This worm wheel is also the slipping member of an overload clutch in a feed gearbox. 150 a year.

It is driven by a hardened two-start left-hand worm, module 2.5, 60 mm pitch diameter, crossing at right angles with 50 mm between the axes. The ratio is 8 to 1, and the wheel turns at about 4 rpm in oil. It sits on a 19.95 mm ground shaft. A 34 mm shoulder stands 12.5 mm to one side of the worm's axis, and a hardened ring with a 35 mm face presses from the other side, 12.5 mm from it. They clamp the wheel with 5.8 kN. It must drive by friction alone and slip at about 16 N m. During assembly the wheel passes through a 47 mm bore.

Eight to one on two starts gives 16 teeth, 40 mm pitch diameter. Normally I'd let the rim stand well above its throat, but the 47 mm bore limits it, so the outside is 46 and the throat 45.

The hub is 25 mm long, the distance between the clamping faces, and 34 mm across. Both ends are friction faces with a mean radius of 13.5 mm. At a friction of 0.1 they slip at 2 x 0.1 x 5,800 x 0.0135 = 15.7 N m. The pressure is about 11 MPa. The bore is a plain 20 mm without a keyway, so the wheel can turn on the shaft when it slips.

Phosphor bronze suits both jobs, running against the hardened worm and rubbing on steel. The rim is 18 mm wide. At slip the teeth carry only 16 / 0.02 = 800 N. I turn the blank with its throat and mill the teeth to the worm's envelope, so they bear in lines across the rim.

CAD program (FreeCAD, mm):

```python
"""Clutch wheel.

Z is the wheel's own axis. The worm's axis lies at z = 85, the middle of the rim; the shaft's shoulder is at z = 72.5 and the pressing ring at z = 97.5.
"""

import math
import FreeCAD as App
import Part
from FreeCAD import Vector


def polar(radius, angle, about=(0, 0)):
    return (about[0] + radius * math.cos(math.radians(angle)), about[1] + radius * math.sin(math.radians(angle)))


def steps(z, *rows):
    """One side of a turned piece, from z on: (diameter, to z), or (diameter, diameter, to z) for a taper."""
    points = []
    for *d, end in rows:
        points += [p for p in ((d[0] / 2, z), (d[-1] / 2, end)) if p not in points]
        z = end
    return points


def profile(outside, inside=None, edge=0.5):
    """The half section (r, z) of a turned piece, with its square outer edges chamfered."""
    ring = outside + (inside or [(0, outside[0][1]), (0, outside[-1][1])])[::-1]
    points = []
    for k, p in enumerate(ring):
        before, after = ring[k - 1], ring[(k + 1) % len(ring)]
        a, b = Vector(*before) - Vector(*p), Vector(*after) - Vector(*p)
        square = p[0] > 0 and abs(a.dot(b)) < 1e-6 and b.cross(a).z > 0
        if square and edge and min(a.Length, b.Length) > 2.2 * edge:
            a.normalize()
            b.normalize()
            points += [(round(p[0] + v.x * edge, 4), round(p[1] + v.y * edge, 4)) for v in (a, b)]
        else:
            points.append(p)
    return points


def half_section(points):
    return Part.Face(Part.makePolygon([Vector(r, 0, z) for r, z in points + points[:1]]))


SPINDLE_AT = (83, 18)
FEED_MODULE = 2.5
FEED_CENTRES = 50
CLUTCH_TEETH = 16
FEED_STARTS = 2
SPINDLE_R = math.hypot(*SPINDLE_AT)
FEED_WORM_D = 2 * FEED_CENTRES - FEED_MODULE * CLUTCH_TEETH
WORM_BACKLASH = 0.3
THROAT = 0.4
HOB_ADDENDUM, ROOT_ROUND = 1.15, 0.38  # in modules
CLUTCH_STAGE = (FEED_MODULE, CLUTCH_TEETH, 0, FEED_WORM_D, -FEED_STARTS)


def gear_blank(module, teeth, rim, bore, hub=None, hub_d=0):
    rows = [(hub_d, rim[0])] * bool(hub and hub[0] < rim[0]) + [(module * (teeth + 2), rim[1])] + [(hub_d, hub and hub[1])] * bool(hub and hub[1] > rim[1])
    z0, z1 = hub or rim
    return profile(steps(z0, *rows), steps(z0, (bore, z1)))


CLUTCH_BORE = 20
CLUTCH_HUB = (round(SPINDLE_R) - 12.5, round(SPINDLE_R) + 12.5)
CLUTCH_RIM, CLUTCH_FACE_D = (CLUTCH_HUB[0] + 3.5, CLUTCH_HUB[1] - 3.5), 34
CLUTCH_WHEEL = gear_blank(FEED_MODULE, CLUTCH_TEETH + THROAT, CLUTCH_RIM, CLUTCH_BORE, CLUTCH_HUB, CLUTCH_FACE_D)  # a low rim, to pass through the 47 mm bore


def throat(stage):
    """The cove in a worm wheel's rim: the worm's distance, and the cove's radius."""
    module, teeth, shift, worm_d = stage[:4]
    return module * (teeth / 2 + shift) + worm_d / 2, worm_d / 2 - module


def space_foot(stage, z, addendum=1):
    """The radius in a worm wheel to which the worm's tip reaches, z beside the wheel's middle."""
    module, _, _, worm_d, _ = stage
    return throat(stage)[0] - math.sqrt((worm_d / 2 + addendum * module) ** 2 - z**2)


def space_flank(stage, r, z, side=1):
    """The point at radius r of a flank of the tooth space on +X: the furthest that the worm's thread reaches there as it rolls through."""
    module, teeth, _, worm_d, starts = stage
    centres, in_mesh = throat(stage)[0], math.acos(space_foot(stage, z, HOB_ADDENDUM) / r)

    def reached(angle):
        under = centres - r * math.cos(angle)
        half_thread = math.pi * module / 4 + WORM_BACKLASH / 2 - (math.hypot(under, z) - worm_d / 2) * math.tan(math.radians(20))
        advance = side * starts * module / 2 * math.atan2(z, under)
        return angle + (half_thread + advance - r * math.sin(angle)) / (module * teeth / 2)

    return polar(r, side * math.degrees(max(reached(in_mesh * k / 60) for k in range(-60, 61))))


def flank_edge(points):
    curve = Part.BSplineCurve()
    curve.interpolate(Points=points, Parameters=[float(k) for k in range(len(points))])
    return curve.toShape()


def tooth_space(stage, z, top):
    """That space in section, z beside the wheel's middle and up to the radius top: two flanks and a round root."""
    foot = space_foot(stage, z)
    a, b = ([Vector(*space_flank(stage, foot + (top - foot) * k / 12, z, side), z) for k in range(13)] for side in (1, -1))
    root, out = (a[0] + b[0]) * 0.5 - Vector(ROOT_ROUND * stage[0], 0, 0), Vector(3, 0, 0)
    arc = Part.Arc(a[0], root, b[0]).toShape()
    outer = Part.makePolygon([b[-1], b[-1] + out, a[-1] + out, a[-1]])
    return Part.Wire([flank_edge(a[::-1]), arc, flank_edge(b), *outer.Edges])


blank = CLUTCH_WHEEL
stage = CLUTCH_STAGE
rim = CLUTCH_RIM

# Such teeth are plunge-hobbed and their worms ground; here the hob's form is milled with a ball cutter, the worm is polished, and the pair is run in
teeth, middle, reach, top = stage[1], sum(rim) / 2, (rim[1] - rim[0]) / 2 + 0.3, max(r for r, _ in blank) + 0.6
space = Part.makeLoft([tooth_space(stage, reach * k / 5, top) for k in range(-5, 6)], True, False, False, 8)

wheel = half_section(blank).revolve(Vector(0, 0, 0), Vector(0, 0, 1), 360)
wheel = wheel.cut(Part.makeTorus(*throat(stage), Vector(0, 0, middle)))
for k in range(teeth):
    place = App.Placement(Vector(0, 0, middle), App.Rotation(Vector(0, 0, 1), 360 * k / teeth))
    wheel = wheel.cut(space.transformed(place.toMatrix()))

# The first space is cut on +X, where it takes away the rim's seam; half a pitch then brings a tooth there
result = wheel.rotated(Vector(0, 0, 0), Vector(0, 0, 1), 360 * 0.5 / teeth)
Part.show(result)
```
